Inside a toy's gear motor, one gear must turn the drive through 90 degrees and pass it on. It runs free on a fixed 2 mm pin; heights are measured along that pin from the motor's axis, which crosses it. The motor's acetal pinion has 8 teeth of module 0.5, 5.2 mm over the tips, and its teeth lie 5.15 to 8.15 mm from the pin; the first step is 3:1. The next gear, also acetal, has 30 teeth of module 0.5, lies at heights -0.6 to 1.2 on an axis 11.15 mm away, and makes the second step, 2:1. A boss carries our gear at height -5.5, and another gear starts at 2.45 above it. At stall it passes about 4 mN m, and it turns at 1,600 rpm. 100,000 a year.

Both mating gears are acetal, so this one is nylon, PA6, which runs better against acetal than acetal does against itself. It is moulded in one piece.

The steps of 3:1 and 2:1 give 24 face teeth and a 15-tooth spur pinion. The face teeth stand on a disc of 7 mm radius, between radii of 5.9 and 6.8 mm, inside the length of the motor pinion's teeth. Their tips reach to 1.65 mm below the motor's axis, 0.35 mm past the pinion's pitch radius. The disc's face lies at -2.75, which leaves the pinion's tips 0.15 mm.

A 4 mm hub runs down to the boss at -5.5 and so sets the depth of the mesh. The spur teeth reach up to 1.6, beyond the next gear's face. A 4 mm nose above them ends at 2.3, 0.15 mm under the gear that follows. The bore is 2.2 mm, for free running.

The part in build123d (millimetres):

```python
"""Crown gear."""

from functools import cache
from math import acos, cos, degrees, pi, radians, sin, tan
from build123d import *

LEFT, RIGHT = 1, -1
SIDES = (LEFT, RIGHT)
MODULE, PRESSURE_ANGLE, BACKLASH = 0.5, 20, 0.1
MOTOR_TEETH = 8
CROWN_TEETH = 24
PINION_TEETH = 15
SHIFT = 0.3
PIN_D = 2
RUNNING_PLAY = 0.2
GEAR_BORE_D, GEAR_HUB_D = PIN_D + RUNNING_PLAY, 4
CROWN_SEAT_Z = -5.5  # the mesh holds the crown gear on this boss, which sets how deep its teeth engage
CROWN_Z, CROWN_DISC_R, CROWN_DISC_T, CROWN_TOP = -4, 7, 1.25, 1.6
CROWN_TIP_Z = -MODULE * (MOTOR_TEETH / 2 + SHIFT - 1)
CROWN_FLANKS = ((5.9, 0.38, 1.08), (6.8, 0.22, 1.66))  # radius, tooth width at the tip and at the root
CROWN_NOSE_L = 0.7
ON_BASE = (Align.CENTER, Align.CENTER, Align.MIN)
UNDER_BASE = (Align.CENTER, Align.CENTER, Align.MAX)


def polar(r, angle):
    return r * cos(radians(angle)), r * sin(radians(angle))


@cache
def spur(teeth, shift=0.0, addendum=MODULE):
    """An involute gear's outline, with a tooth on +x."""
    pitch, angle = MODULE * teeth / 2, radians(PRESSURE_ANGLE)
    base, root, tip = pitch * cos(angle), pitch - MODULE * (1.25 - shift), pitch + addendum
    thickness = MODULE * (pi / 2 + 2 * shift * tan(angle)) - BACKLASH / 2

    def half_width(r):
        roll = acos(min(base / r, 1))
        return degrees(thickness / (2 * pitch) + tan(angle) - angle - tan(roll) + roll)

    foot = max(base, root)
    flank = (foot, (foot + tip) / 2, tip)
    with BuildSketch() as tooth:
        with BuildLine():
            for side in SIDES:
                ThreePointArc(*[polar(r, side * half_width(r)) for r in flank])
                Line((0, 0), polar(foot, side * half_width(foot)))
            Line(polar(tip, -half_width(tip)), polar(tip, half_width(tip)))
        make_face()
        Circle(root - 0.2, mode=Mode.SUBTRACT)
    with BuildSketch() as outline:
        Circle(root)
        with PolarLocations(0, teeth):
            add(tooth.sketch)
    return outline.sketch


def toothed(outline, bottom, top):
    return extrude(Pos(0, 0, bottom) * outline, top - bottom, dir=(0, 0, 1), mode=Mode.PRIVATE)


face = CROWN_Z + CROWN_DISC_T
with BuildPart() as tooth:
    for radius, tip, root in CROWN_FLANKS:
        with BuildSketch(Plane.YZ.offset(radius)):
            Polygon((-root / 2, face), (root / 2, face), (tip / 2, CROWN_TIP_Z), (-tip / 2, CROWN_TIP_Z), align=None)
    loft(ruled=True)
with BuildPart() as gear:
    with Locations((0, 0, CROWN_Z)):
        Cylinder(CROWN_DISC_R, CROWN_DISC_T, align=ON_BASE)
        Cylinder(GEAR_HUB_D / 2, CROWN_Z - CROWN_SEAT_Z, align=UNDER_BASE)
    with PolarLocations(0, CROWN_TEETH):
        add(tooth.part)
    add(toothed(spur(PINION_TEETH), face, CROWN_TOP))
    with Locations((0, 0, CROWN_TOP)):
        Cylinder(GEAR_HUB_D / 2, CROWN_NOSE_L, align=ON_BASE)
    Hole(GEAR_BORE_D / 2)

result = gear.part
```
